- Holds a swivelling hanger on its bolt. If it comes off, a patient falls.
- Bolt: M16 × 1.5, its thread starting 2 mm below the nut's bearing face. A 3 mm cross hole lies 11 mm below that face and takes a pin 24 mm long.
- Above: the flange of a plain bush, 20 mm bore and 30 mm outside. It turns against the nut.
- Beside: two plates, 30.5 mm apart, that swing round the nut without end.
- Below: a spring whose coils pass 18.7 mm under the bearing face.
- Load: 1,000 N down in use, up to 2.8 kN in a fall.
- 60 a year, indoors.

A hexagon large enough to cover the bush would catch the plates that circle it, so the nut is round. At 28 mm outside it covers most of the flange and clears the plates by 1.25 mm a side. On the ring between 20 and 27 mm, 2.8 kN is about 11 MPa.

Locking must be positive, as the hanger's turning could unscrew the nut. Two crossed slots, 4 mm wide and 4 mm deep, give a place for the 3 mm pin every quarter turn, or 0.375 mm of travel.

The nut is 13 mm high, which puts the slots around the pin and leaves 5.7 mm to the spring. Above the slots, 7 mm of full thread engages the bolt. C45 is turned and threaded, then slotted. The bearing rim has a 0.5 mm chamfer, so no sharp edge runs on the bush.

The model, in CadQuery:

```python
"""Hanger nut. A round castle nut, with its bearing face on top."""

import cadquery as cq

LEAD_IN = 0.5
BOLT_THREAD = 16
NUT_D = 28
NUT_H = 13
NUT_SLOT = 4

castle = (
    cq.Workplane("XY")
    .circle(NUT_D / 2)
    .circle(BOLT_THREAD / 2)
    .extrude(-NUT_H)
    .faces(">Z")
    .edges(cq.selectors.RadiusNthSelector(-1))
    .chamfer(LEAD_IN)
)

slot = cq.Workplane("XY", origin=(0, 0, -NUT_H)).box(
    2 * NUT_D, NUT_SLOT, NUT_SLOT, centered=(True, True, False)
)
castle = castle.cut(slot).cut(slot.rotate((0, 0, 0), (0, 0, 1), 90))

result = castle
```
